A gripper for wet laundry has two racks, one on each side of a servo's shaft, and needs the gear between them. Measure z from the servo's mounting face.

The shaft is 5.98 mm thick from z = 1.8 to 11, with a flat 0.5 mm deep. The racks are module 1 with a 20° pressure angle. Their pitch lines are 10 mm from the axis, and they lie from z = 5.5 to 11. A cover plate follows at z = 11.5. Up to z = 4.5 the shaft is surrounded by a mounting ring of 23 mm bore, which goes on after the gear.

The servo gives 0.8 N m, at peak 1 N m, shared by both racks. Each rack travels 35 mm. Play should be small, as it shows at the fingertips. The air is humid and full of lint. One per gripper makes 300 a year.

Pitch lines at 10 mm and module 1 give 20 teeth. The racks' 35 mm of travel is 35 / 10 = 3.5 rad, about 200°, so the gear never makes a full turn.

The teeth are 5 mm wide, from z = 6 to 11. At peak each rack takes 50 N on one tooth, and 50 / (5 × 1 × 0.32) = 31 MPa at its root is little for 303 stainless, which I choose against rust. The teeth are thinned by 0.08 mm at the pitch circle for running play.

Below the teeth is a hub, Ø13 × 4.2 mm. It fits inside the mounting ring and gives an M3 set screw 3.5 mm of thread. The screw bears on the shaft's flat and is tightened before the ring goes on. The blank is turned and its 6 mm bore reamed, then the teeth are hobbed and the thread cut in a jig.

The part in CadQuery (millimetres):

```python
"""Pinion. Module 1, 20 teeth, a tooth and the set screw on +x. Here z = 0 is the hub's end, 1.8 above the servo's mounting face"""

import math
import cadquery as cq

LEAD_IN = 0.4
SERVO_SHAFT = 6
MODULE, TEETH, PINION_W, BACKLASH, PINION_HUB, PINION_SCREW_Z = 1, 20, 5, 0.08, (13, 4.2), 2.5
PITCH_R = MODULE * TEETH / 2


def polar(r, angle):
    return r * math.cos(math.radians(angle)), r * math.sin(math.radians(angle))


hub, z = PINION_HUB
base, root, tip = PITCH_R * math.cos(math.radians(20)), PITCH_R - 1.25 * MODULE, PITCH_R + MODULE
involute = lambda r: math.tan(math.acos(base / r)) - math.acos(base / r)
half = lambda r: math.degrees((math.pi * MODULE / 2 - BACKLASH) / (2 * PITCH_R) + involute(PITCH_R) - involute(max(r, base)))
radii = [base + (tip - base) * k / 4 for k in range(5)]

wheel = cq.Workplane("XY", origin=(0, 0, z)).moveTo(*polar(root, -half(root)))
for at in (360 / TEETH * k for k in range(TEETH)):
    wheel = (
        wheel.lineTo(*polar(base, at - half(base)))
        .spline([polar(r, at - half(r)) for r in radii[1:]], includeCurrent=True)
        .threePointArc(polar(tip, at), polar(tip, at + half(tip)))
        .spline([polar(r, at + half(r)) for r in radii[-2::-1]], includeCurrent=True)
        .lineTo(*polar(root, at + half(root)))
        .threePointArc(polar(root, at + 180 / TEETH), polar(root, at + 360 / TEETH - half(root)))
    )
wheel = wheel.close().extrude(PINION_W)

pinion = (
    cq.Workplane("XY")
    .circle(hub / 2)
    .extrude(z)
    .faces("<Z")
    .chamfer(0.3)
    .union(wheel)
    .faces("<Z")
    .workplane()
    .hole(SERVO_SHAFT)
    .faces("<Z")
    .edges(cq.selectors.RadiusNthSelector(0))
    .chamfer(LEAD_IN)
)

set_screw = cq.Workplane("YZ", origin=(0, 0, PINION_SCREW_Z)).circle(3 / 2).extrude(hub / 2)

result = pinion.cut(set_screw)
```
